A wire feeder of about 7 kg rides behind a robot's elbow on an insulating pad, 170 × 300 mm, which has four M6 threads on its underside, on 140 × 180 mm. The part to design carries that pad and is welded onto the top edge of an upright plate, 15 mm thick and 376 mm long, that runs fore and aft; seen from the front, the pad's middle lies 32.5 mm to the right of the plate's middle, and it is 45 mm ahead of the plate's rear end. The feeder must shift at least 20 mm each way, fore and aft, to set the torch cable's slack; the arm's starts and stops tip it sideways with up to 100 N m, and 300 pieces are needed a year.

The pad is flat, so the shelf is a flat sheet, laser cut from 6 mm mild steel, which welds well to the upright. It is powder coated after welding.

Under the pad it is 178 mm wide. Toward the elbow it narrows to a nose of 45 mm, which still leaves 15 mm on each side of the upright for fillet welds, and across the end too.

The tipping of 100 N m, spread over more than 300 mm of weld, makes about 50 MPa in the sheet. The feeder's 70 N, 32.5 mm off the upright's middle, adds only 1 MPa. That leaves enough reserve to cut a window of 64 × 220 mm, which saves over half a kilogram. Ahead of the window, about 175 mm of sheet still tie the right side to the weld; even alone under the whole 100 N m they would see 95 MPa, and the steel yields at 235 MPa.

Four slots, 6.6 mm wide, let the M6 screws travel 25 mm each way.

The model, in CadQuery:

```python
"""Feeder shelf, seen from above with its rear at the top.

The upright's top edge lies on z = 0, its middle on x = 62.5 and its rear end on y = 420.
"""

import cadquery as cq

M6_CLEAR = 6.6


def corners(dx, dy, at=(0, 0)):
    return [(at[0] + u * dx / 2, at[1] + v * dy / 2) for u, v in ((1, 1), (-1, 1), (-1, -1), (1, -1))]


SHELF_T = 6
PAD_AT = (95, 375)
SHELF_SLOTS = corners(140, 180, PAD_AT)
SLOT_TRAVEL = 50

shelf = (
    cq.Workplane("XY")
    .polyline([(40, 84), (85, 84), (184, 215), (184, 580), (6, 580), (6, 215)])
    .close()
    .extrude(SHELF_T)
    .edges("|Z").filter(lambda e: abs(e.Center().y - 215) < 0.1).fillet(20)
    .edges("|Z and <Y").fillet(6)
    .edges("|Z and >Y").fillet(10)
)

slots = (
    cq.Workplane("XY")
    .pushPoints(SHELF_SLOTS)
    .slot2D(SLOT_TRAVEL + M6_CLEAR, M6_CLEAR, 90)
    .extrude(SHELF_T)
)

window = (
    cq.Workplane("XY")
    .center(122, 375)
    .rect(64, 220)
    .extrude(SHELF_T)
    .edges("|Z").fillet(20)
)

result = shelf.cut(slots).cut(window)
```
